Please design the lower chassis of a 350 mm round indoor robot, 1,000 a year. Datum: floor under the axle's middle; x left, y rearward, z up, in mm.

- Wheel arms: y −99 to 22, top z 56.5, on 5 mm pins along x at y −90, z 35; there x ±72.6 to ±104.4, with a lug at x ±96 up to z 81.5. They drop 8° under springs at (±93, −12). Wheels 70 x 21 at x ±115; 28 mm motors reach inboard to x ±24 at y −67.
- Casters, 68 across: the front one swivels at y −129 in two 22 x 7 bearings, undersides at z 53 and 66. The rear one, at y 133, hangs on a sprung arm pivoted at (53, 119), z 60, with its spring at (95, 108).
- Battery 76 x 70 x 36.5, from below, centred at y 56.
- Mast: M4 screws at (±82, −92) and (±88, 28), z 85.5.
- Circuit board: underside at z 65, screws at (±52, −55) and (±32, 44).
- Six floor sensors, 10 x 22, at radius 161, ±17°, ±58° and ±160° from the front.
- Bumper: slides 3.5 rearward on guides at (±153.5, −24), against springs at x ±60, y −138 to −112; its wall stops on the floor's rim at x ±50 to ±100.
- Microswitches, 20 x 10: the bumper presses those at (±80, −124), z 23.5, and (0, −153.5), z 50; the arms' lugs press those at (±89.5, −72), z 75.5.
- Top cover: screws from below at (±135, 72) and (±84, 132), joint at z 76. Bottom cover: screws at (±56, −87.5), (±56, 32) and (±56, 88), joint at z 21.
- Ballast 132 x 56 x 12.7 on the floor, M4 screws at (±52, −33) and (±52, 3).

Loads: 6.7 kg robot; 15 N sideways at z 1,035.

Wheels, casters and battery come from below, so I make the chassis a floor with upturned rooms: wheel wells, motor tunnel, battery bay and caster wells. Their walls stiffen the floor, and all open along the mould's draw. At 1,000 a year that suits injection moulding in ABS, with 2.5 mm walls and 1° of draft.

The well roofs lie at z 73, 3 mm above the tyres. The mast's posts stand on these roofs and are only 10 mm high, so its load runs straight into the well walls. The side push makes 15 N x 0.95 m = 14 N m; over the 170 mm between left and right posts, two a side, that is about 42 N each. The same push from the front, over 120 mm, makes about 60 N each. Melted-in M4 inserts can take either.

The front caster's bearings press into 21.9 mm seats in a 27 mm tower. The pivot holes run across the draw, so they are drilled afterwards at 5.1 mm, through thickened pads. Ribs in the wheel wells form the arms' upper stops.

The model, in CadQuery:

```python
"""Chassis."""

import math
import cadquery as cq

WALL, DRAFT, FINE_DRAFT = 2.5, 1, 0.5  # all mouldings
COVE, ROOT_R = WALL / 2, 0.6  # radii of the mouldings' inside corners: between walls, and at the roots of ribs
PILOT_22, PILOT_29 = 1.7, 2.3  # pilot holes for the 2.2 and 2.9 thread-forming screws
BASE_R = 175
SKIRT_Z = 21
BASE_TOP = 88
COVER_FRONT = -5
BUMPER_TRAVEL = 3.5
FLOOR = SKIRT_Z + WALL
CHASSIS_FRONT_R = 160
WELL_X, WELL_Y, WELL_Z, WHEEL_BAY = (73, 104), (-101, 39), 73, 128.5
ROOF = WELL_Z + WALL
TUNNEL_Y, BAY_X, BAY_Y, BAY_Z = (-82, -50), 38.6, (20.4, 91.6), 55
MAST_POSTS = [(s * x, y) for x, y in ((82, -92), (88, 28)) for s in (1, -1)]
COVER_POSTS, COVER_POST_Z = [(s * x, y) for x, y in ((135, 72), (84, 132)) for s in (1, -1)], 76
BOARD_POSTS, BOARD_Z = [(s * x, y) for x, y in ((52, -55), (32, 44)) for s in (1, -1)], 65
HATCH_SCREWS = [(s * 56, y) for y in (-87.5, 32, 88) for s in (1, -1)]
BALLAST_Y = -15
BALLAST_SCREWS = [(s * 52, BALLAST_Y + y) for y in (-18, 18) for s in (1, -1)]
CLIFF_R, CLIFF_ANGLES = 161, (17, 58, 160)  # at the rim, from the front on each side: 36 ahead of the front roller, 29 of the rear one in reverse
CLIFF, CLIFF_EAR, CLIFF_Z = (10, 22), 16, 31
RETURN_X = 60
RETURN_Y = (-138, -112)
RETURN_Z = 24.3
GUIDES, BUFFER_X = [(153.5, -24), (-153.5, -24)], (50, 100)
SWITCH_PRESSED = 7.7  # a lever's distance from its switch's holes at the stop; it trips at 8.8 +-0.8 and may go 1.2 further
CASTERS, CASTER_D, CASTER_ROOF = [(0, -129), (0, 133)], 68, 47.5
SWIVEL_Z = (53, 66)
SWIVEL_SEAT = 21.91
TOWER_D = 27
BEARING_W = 7
PIVOT_PIN = (5, 46, (4, 20.75, 21.5))
ROCK_TURN, ROCK_PIVOT, ROCK_Z, ROCK_TAIL, ROCK_W, ROCK = -15, 55, 60, 98, 34.2, (-1.5, 2.5)  # the arm: its heading, its pivot and spring from the caster, its swing up and down
WHEEL_D = 70
AXLE_Z, MODULE_X, ARM, DROP = WHEEL_D / 2, 74, 90, 8
CASE_R = 21.5
CASE_H = 24
LUG_W, LUG_T, LUG_H, SPRING_Y, SPRING_PEG = 8, 4, 46.5, -12, 10
LUG_X, SPRING_X, PIVOT_X = MODULE_X + CASE_H - LUG_T / 2, MODULE_X + CASE_H - SPRING_PEG / 2, sum(WELL_X) / 2
MIDDLE = ((0, 0),)
HERE = cq.Location()


def tan(angle):
    return math.tan(math.radians(angle))


def polar(r, angle):
    return r * math.cos(math.radians(angle)), r * math.sin(math.radians(angle))


def rod(d, root, tip, at=MIDDLE, draft=0, on=HERE):
    """Bosses or holes from height root to tip; d holds at the tip, and draft widens the root."""
    wide, high = d + 2 * abs(tip - root) * tan(draft), abs(tip - root)
    if draft:
        pin = cq.Solid.makeCone(*((wide / 2, d / 2) if tip > root else (d / 2, wide / 2)), high)
    else:
        pin = cq.Solid.makeCylinder(d / 2, high)
    return cq.Workplane().newObject([pin.moved(on * cq.Location((x, y, min(root, tip)))) for x, y in at])


def prism(sketch, root, tip, draft=0, on=HERE):
    """A sketch raised from height root to tip, narrowing by the draft."""
    solid = cq.Workplane().placeSketch(sketch).extrude(abs(tip - root), taper=draft).val()
    if tip < root:
        solid = solid.mirror("XY")
    return cq.Workplane(obj=solid.moved(on * cq.Location((0, 0, root))))


def block(x, y, root, tip, draft=0, r=0, on=HERE):
    """A rib, pad or pocket between x and y, which hold at the tip; r rounds its corners."""
    more = abs(tip - root) * tan(draft)
    size = abs(x[1] - x[0]) + 2 * more, abs(y[1] - y[0]) + 2 * more
    plan = cq.Sketch().push([(sum(x) / 2, sum(y) / 2)]).rect(*size).reset()
    if r:
        plan = plan.vertices().fillet(r + more).reset()
    return prism(plan, root, tip, draft, on)


def inside_corners(part):
    """The sharp hollow edges of the part as it stands."""
    sides = {}
    for face in part.faces().vals():
        for edge in face.Edges():
            sides.setdefault(edge.hashCode(), (edge, []))[1].append(face)

    def hollow(edge, faces):
        middle = edge.positionAt(0.5)
        n, other = faces[0].normalAt(middle), faces[-1].normalAt(middle)
        if n.cross(other).Length < 0.01:
            return False
        # in a hollow corner, each face runs the way the other one looks
        beside = middle + (other - n * n.dot(other)).normalized() * 0.01
        return faces[0].distance(cq.Vertex.makeVertex(*beside.toTuple())) < 0.005

    return part.newObject([edge for edge, faces in sides.values() if hollow(edge, faces)])


def towers(at, root, tip, grow):
    """Hollow screw towers: the room for the screwdriver, grown by that much."""
    return rod(7.5 + 2 * grow, root, tip - math.copysign(2 - grow, tip - root), at, DRAFT)


def lug_dropped(high):
    """y of the back of the arm's lug, that high above the pivot, when the wheel hangs."""
    return (LUG_W / 2 + high * math.sin(math.radians(DROP))) / math.cos(math.radians(DROP)) - ARM


BUMP_SWITCHES = [(80, -124, FLOOR, -1), (-80, -124, FLOOR, 1), (0, -153.5, CASTER_ROOF + WALL, -1)]  # x, y, seat, side of the lever's tip
DROP_SWITCHES = [(s * (LUG_X - 6.5), lug_dropped(LUG_H - 1) + SWITCH_PRESSED, ROOF, s) for s in (1, -1)]
CLIFFS = [cq.Location((*polar(CLIFF_R, s * a - 90), 0), (0, 0, 1), s * (a - 90)) for a in CLIFF_ANGLES for s in (1, -1)]  # each lies along the rim
CLIFF_SCREWS = [(cliff * cq.Location((0, CLIFF_EAR, 0))).toTuple()[0][:2] for cliff in CLIFFS]
WHEEL_SPRINGS = [(s * SPRING_X, SPRING_Y) for s in (1, -1)]
ROCKER_ARM = cq.Location((*CASTERS[1], 0), (0, 0, 1), ROCK_TURN)
PIVOTS = [cq.Plane.named("YZ", (s * PIVOT_X, -ARM, AXLE_Z)).location for s in (1, -1)] + [ROCKER_ARM * cq.Plane.named("XZ", (ROCK_PIVOT, 0, ROCK_Z)).location]
PIVOT_HOLE, PIVOT_FACE, TOWER_TOP = PIVOT_PIN[0] + 0.1, PIVOT_PIN[2][1] - 0.3, SWIVEL_Z[1] + BEARING_W
CASTER_WELL = CASTER_D + 3


def chassis_wells(grow):
    """The rooms that open downward, grown by that much: wheel wells, motor tunnel, battery bay, caster sockets and pockets."""
    def room(x, y, roof, r=2, cove=COVE):
        well = block((x[0] - grow, x[1] + grow), (y[0] - grow, y[1] + grow), SKIRT_Z, roof + grow, DRAFT, r + grow)
        return well.faces(">Z").edges().fillet(cove + grow)

    more = grow + (WELL_Z + grow - SKIRT_Z) * tan(DRAFT)
    (inner, step, outer), (front, bay, back) = (WELL_X[0] - more, WELL_X[1] + more, WHEEL_BAY + more), (WELL_Y[0] - more, -WELL_Y[1] - more, WELL_Y[1] + more)
    nook = cq.selectors.NearestToPointSelector((step, bay, 0))
    plan = (
        cq.Sketch()
        .polygon([(inner, front), (step, front), (step, bay), (outer, bay), (outer, back), (inner, back), (inner, front)])
        .vertices(-nook).fillet(2 + more).reset()
        .vertices(nook).fillet(2 * WALL - more).reset()
    )
    wheel_well = prism(plan, SKIRT_Z, WELL_Z + grow, DRAFT).faces(">Z").edges().fillet(COVE + grow)
    wells = wheel_well.union(wheel_well.mirror("YZ"))
    for s in (1, -1):
        wells = wells.union(room((s * RETURN_X - 3.5, s * RETURN_X + 3.5), RETURN_Y, RETURN_Z + 3.6, 0.8, ROOT_R))
    wells = wells.union(room((-WELL_X[0] - 7, WELL_X[0] + 7), TUNNEL_Y, BAY_Z))
    wells = wells.union(room((-BAY_X, BAY_X), BAY_Y, BAY_Z, 1.5))
    caster_well = rod(CASTER_WELL + 2 * grow, SKIRT_Z, CASTER_ROOF + grow, draft=DRAFT).faces(">Z").edges().fillet(COVE + grow)
    for x, y in CASTERS:
        wells = wells.union(caster_well.translate((x, y, 0)))
    return wells.union(towers(COVER_POSTS, SKIRT_Z, COVER_POST_Z, grow * 0.8))


def swivel_seats(at, mouth):
    """Seats for a caster's two bearings, on both sides of a shoulder; the lower one opens at height mouth."""
    return (
        rod(SWIVEL_SEAT, mouth, SWIVEL_Z[0] + BEARING_W, at, FINE_DRAFT)
        .union(rod(SWIVEL_SEAT, TOWER_TOP, SWIVEL_Z[1], at, FINE_DRAFT))
        .union(rod(19.2, SWIVEL_Z[1], SWIVEL_Z[0] + BEARING_W, at, FINE_DRAFT))
    )


drilled = True

floor = rod(2 * BASE_R, SKIRT_Z, FLOOR)
chassis = floor.union(chassis_wells(WALL))
chassis = inside_corners(chassis).filter(lambda e: e.positionAt(0.5).z > FLOOR + COVE).fillet(COVE + 0.5)  # where the tunnel meets the wheel wells, and the battery bay the rear caster's well
chassis = inside_corners(chassis).fillet(COVE)

ribs = floor
for a in (20, 49, 131, 160):  # floor ribs
    ribs = ribs.union(block((116, 168), (-0.7, 0.7), FLOOR, FLOOR + 7, DRAFT, on=cq.Location((0, 0, 0), (0, 0, 1), a)))
ribs = ribs.union(rod(16, FLOOR, SWIVEL_Z[0] - (ROCK_TAIL + 8 - ROCK_PIVOT) * tan(-ROCK[0]), [(ROCK_TAIL, 0)], FINE_DRAFT, ROCKER_ARM))  # holds the caster arm's spring, and stops its tail
chassis = chassis.union(inside_corners(ribs).fillet(ROOT_R))

cheeks = floor  # for the caster's arm
for s in (1, -1):
    cheeks = cheeks.union(block((28, ROCK_PIVOT + 8), (s * (ROCK_W / 2 + 0.3), s * PIVOT_FACE), FLOOR, ROCK_Z + 6, FINE_DRAFT, on=ROCKER_ARM))
cheeks = cheeks.union(block((ROCK_PIVOT + 2, ROCK_PIVOT + 3.6), (-ROCK_W / 2 - 1, ROCK_W / 2 + 1), FLOOR, CASTER_ROOF + WALL, FINE_DRAFT, on=ROCKER_ARM))
cheeks = inside_corners(cheeks).filter(lambda e: abs(e.tangentAt(0.5).z) > 0.9).fillet(COVE + 0.5)
cheeks = inside_corners(cheeks).filter(lambda e: e.positionAt(0.5).z < FLOOR + 0.001).fillet(COVE)
chassis = chassis.union(cheeks)

outline = (  # the floor's outline
    rod(2 * (BASE_R - WALL - 0.3), SKIRT_Z, BASE_TOP)
    .cut(block((-BASE_R, BASE_R), (COVER_FRONT + 1 - BASE_R, COVER_FRONT + 1), SKIRT_Z, BASE_TOP))
    .union(rod(2 * CHASSIS_FRONT_R, SKIRT_Z, BASE_TOP))
    .union(rod(CASTER_WELL + 2 * (WALL + 0.3), SKIRT_Z, BASE_TOP, CASTERS[:1]))
)
for cliff in CLIFFS:
    outline = outline.union(block((-CLIFF[0] / 2 - 2, CLIFF[0] / 2 + 2), (3 - CLIFF_EAR, 3 + CLIFF_EAR), SKIRT_Z, BASE_TOP, r=4, on=cliff))
chassis = chassis.intersect(outline)

for s in (1, -1):  # buffers on which the bumper's wall stops
    buffer = rod(2 * (BASE_R - WALL - 0.05), SKIRT_Z, FLOOR, [(0, BUMPER_TRAVEL)])
    chassis = chassis.union(buffer.intersect(block((s * BUFFER_X[0], s * BUFFER_X[1]), (-1.5 * BASE_R, -0.5 * BASE_R), SKIRT_Z, FLOOR)))
for s in (1, -1):
    for way in (1, -1):  # pads for the wheels' pivot pins
        chassis = chassis.union(block((s * PIVOT_X + way * PIVOT_FACE, s * PIVOT_X + way * (PIVOT_FACE - 4)), (-ARM - 6, -ARM + 6), FLOOR, AXLE_Z + 6, DRAFT))
chassis = (
    chassis
    .cut(rod(11.6, SWIVEL_Z[0], FLOOR, [(ROCK_TAIL, 0)], FINE_DRAFT, ROCKER_ARM))
    .union(rod(10, ROOF, BASE_TOP - WALL, MAST_POSTS, DRAFT))
    .union(rod(6, BAY_Z + WALL, BOARD_Z, BOARD_POSTS, DRAFT))
    .union(rod(6, FLOOR, FLOOR + 8, HATCH_SCREWS, DRAFT))
    .union(rod(5, FLOOR, CLIFF_Z, CLIFF_SCREWS, DRAFT))
)

tower = (  # for the front caster's bearings
    rod(2 * TOWER_D, CASTER_ROOF, CASTER_ROOF + WALL, CASTERS[:1])
    .union(rod(TOWER_D, CASTER_ROOF + WALL, TOWER_TOP, CASTERS[:1], FINE_DRAFT))
)
chassis = chassis.union(inside_corners(tower).fillet(COVE))
for x, y, seat, _ in BUMP_SWITCHES + DROP_SWITCHES:
    chassis = chassis.union(rod(2.2, seat, seat + 5, [(x - 4.75, y), (x + 4.75, y)]))  # pegs that locate a 20 x 10 microswitch, bonded to its seat

chassis = (
    chassis
    .cut(chassis_wells(0))
    .cut(swivel_seats(CASTERS[:1], CASTER_ROOF))
    .cut(rod(18, CASTER_ROOF, CASTER_ROOF + WALL, CASTERS[1:]))
    .union(rod(10.8, WELL_Z, WELL_Z - 3, WHEEL_SPRINGS, DRAFT))  # seats of the wheel springs
    .cut(rod(7.4, WELL_Z - 3, WELL_Z, WHEEL_SPRINGS, DRAFT))
)
for s in (1, -1):
    chassis = chassis.union(block((s * (WELL_X[0] - 1), s * (WELL_X[1] - 3.5)), (-1, 1), WELL_Z, AXLE_Z + CASE_R, FINE_DRAFT))  # the arm's upper stop
    chassis = chassis.cut(block((s * LUG_X - 3, s * LUG_X + 3), (-ARM - 6, lug_dropped(ROOF - AXLE_Z)), WELL_Z, ROOF))  # its back end is the lower stop
chassis = (
    chassis
    .cut(rod(5, BASE_TOP - WALL - 9, BASE_TOP, MAST_POSTS))  # M4 inserts
    .cut(rod(PILOT_29, BAY_Z + 1, BOARD_Z, BOARD_POSTS))
    .cut(rod(PILOT_29, SKIRT_Z, FLOOR + 8, HATCH_SCREWS))
    .cut(rod(PILOT_22, FLOOR - 1, CLIFF_Z, CLIFF_SCREWS))
    .cut(rod(3.2, COVER_POST_Z - 3, COVER_POST_Z, COVER_POSTS))
    .cut(rod(4.5, SKIRT_Z, FLOOR, BALLAST_SCREWS))
)
for cliff in CLIFFS:
    chassis = chassis.cut(block((-CLIFF[0] / 2, CLIFF[0] / 2), (-CLIFF[1] / 2, CLIFF[1] / 2), SKIRT_Z, FLOOR, r=2, on=cliff))
for x, y in GUIDES:
    chassis = chassis.cut(block((x - 2.2, x + 2.2), (y - 2, y + 2.5 + BUMPER_TRAVEL), SKIRT_Z, FLOOR, r=0.5))  # the bumper's guides and its outer stop
chassis = chassis.cut(block((-22, 22), (TUNNEL_Y[0] + 1, TUNNEL_Y[1] - 14), BAY_Z - COVE, BAY_Z + WALL, r=3))  # leads of motors and contacts
chassis = chassis.cut(block((-8, 8), (BAY_Y[1] - 20, BAY_Y[1] - 3), BAY_Z, BAY_Z + WALL, r=3))  # battery lead
if drilled:
    for pivot in PIVOTS:
        chassis = chassis.cut(rod(PIVOT_HOLE, -PIVOT_FACE - 1, PIVOT_FACE + 1, on=pivot))

result = chassis
```
